At one end of a four-cell AA bay a contact joins two rows of cells in series. It carries 2 A at most, and 30,000 are needed yearly.

Datum: the bay's end wall, and the two cell axes, 16 mm apart and 7.25 mm above the floor.
- Slot: 30.75 mm wide at the axes' height, and 0.96 mm deep between end wall and keeper ribs. It is open at the top; the ribs' front edges are 2.0 mm from the wall.
- The ribs leave 7.27 mm free round each axis.
- At one axis a cell's plus nub, at least 1 mm high, must make contact; a flat minus end should not.
- At the other, a separate steel coil, 5.5 mm across, stands on the contact and presses with up to 7 N.
- It is pushed in by hand from the open side and must stay put in a drop.

One flat plate does the whole job, so it is stamped from 0.3 mm brass and nickel plated against corrosion at the contact points. Over the 16 mm between cells its resistance is about 0.25 milliohm, so 2 A loses nothing that matters.

A button 1.1 mm high and 3.2 across its top is embossed at the plus axis. It ends about 0.5 mm behind the ribs' front edges. A nub reaches it; a flat end rests on the ribs first.

The other axis is left flat, so the coil can be soldered there.

The plate holds itself. Barbs at mid-height make it 30.93 mm wide, so each side bites 0.09 mm into the slot. Two dimples 0.67 mm high bring it to 0.97 mm thick behind the outer ribs, which takes up the slot's depth. Its top corners are rounded to 2 mm and its lower ones to 0.8.

CAD program (build123d, mm):

```python
"""Bridge contact. The origin is midway between the two cell axes, on the plate's back, which faces the end wall; +z points to the cells."""

import functools
from math import radians, tan
from build123d import *

DRAFT = 0.75
LEAST_DRAFT = 0.6
SLOPE = tan(radians(DRAFT))
BARB_BITE = 0.09
BELLY_Z = 41
CELL_D, CELL_Y = 14.5, 8
BAY_Y = 15.5
FLOOR_Z = 24.3
CELL_Z = FLOOR_Z + CELL_D / 2
DIVIDER_Z = 38
KEEPER_X = 52.2
KEEPER_T = 0.9
CONTACT_T, CONTACT_H, CONTACT_X, BARB, BUTTON_D, BUTTON_H = 0.3, 13, 53.6, 0.5, 3.2, 1.1
LUG_W, LUG_L, LUG_HOLE_D, DIMPLE_D, DIMPLE_IN = 2.4, 5, 1, 0.8, 2.1
FOOT = (Align.CENTER, Align.CENTER, Align.MIN)


def up(points, z):
    return Locations(*[(x, y, z) for x, y in points])


def contact_outline(half_width, lug):
    """Corners (x, y, radius) of a contact plate about its middle, at the height of the cells' axes; +y is the bay's mouth, and barbs bite its slot."""
    low, high, side = FLOOR_Z - CELL_Z, FLOOR_Z - CELL_Z + CONTACT_H, half_width - BARB
    right = [(LUG_W / 2, low - LUG_L, 0.8), (LUG_W / 2, low, 0.2)] if lug else []
    right += [(side, low, 0.8), (side, -3, 0), (half_width, -1, 0), (half_width, 1, 0), (side, 1, 0), (side, high, 2)]
    return right + [(-x, y, r) for x, y, r in reversed(right)]


RIB_SWELL = (DIVIDER_Z - CELL_Z) * tan(radians(LEAST_DRAFT))  # of divider and keepers, at the cells' axis
DIMPLE_H = round(CONTACT_X - CONTACT_T - (KEEPER_X + KEEPER_T / 2 + RIB_SWELL) + BARB_BITE, 2)
CHANNEL_Y1 = BAY_Y - (BELLY_Z - CELL_Z) * SLOPE
BRIDGE_HALF = CHANNEL_Y1 + BARB_BITE
LUG_HOLE_Y = FLOOR_Z - CELL_Z - LUG_L + LUG_W / 2


def contact_forms(half_width, button):
    """Embossings (x, top diameter, height): two dimples that wedge the plate behind its keepers, and the plus button."""
    dimples = [(s * (half_width - DIMPLE_IN), DIMPLE_D, DIMPLE_H) for s in (1, -1)]
    return dimples if button is None else dimples + [(button, BUTTON_D, BUTTON_H)]


def contact_plate(half_width, lug, button):
    corners = contact_outline(half_width, lug)
    with BuildPart() as plate:
        with BuildSketch() as blank:
            Polygon(*[c[:2] for c in corners], align=None)
            for x, y, r in corners:
                if r:
                    fillet(blank.vertices().sort_by_distance((x, y, 0))[0], r)
            if lug:
                with Locations((0, LUG_HOLE_Y)):
                    Circle(LUG_HOLE_D / 2, mode=Mode.SUBTRACT)
        extrude(amount=CONTACT_T)
        for x, d, h in contact_forms(half_width, button):
            for z, mode in ((CONTACT_T, Mode.ADD), (0, Mode.SUBTRACT)):
                with up([(x, 0)], z):
                    Cone(d / 2 + h, d / 2, h, align=FOOT, mode=mode)
    return plate.part


BRIDGE_CONTACT = (BRIDGE_HALF, False, -CELL_Y)


@functools.cache
def make_bridge_contact():
    return contact_plate(*BRIDGE_CONTACT)


result = make_bridge_contact()
```
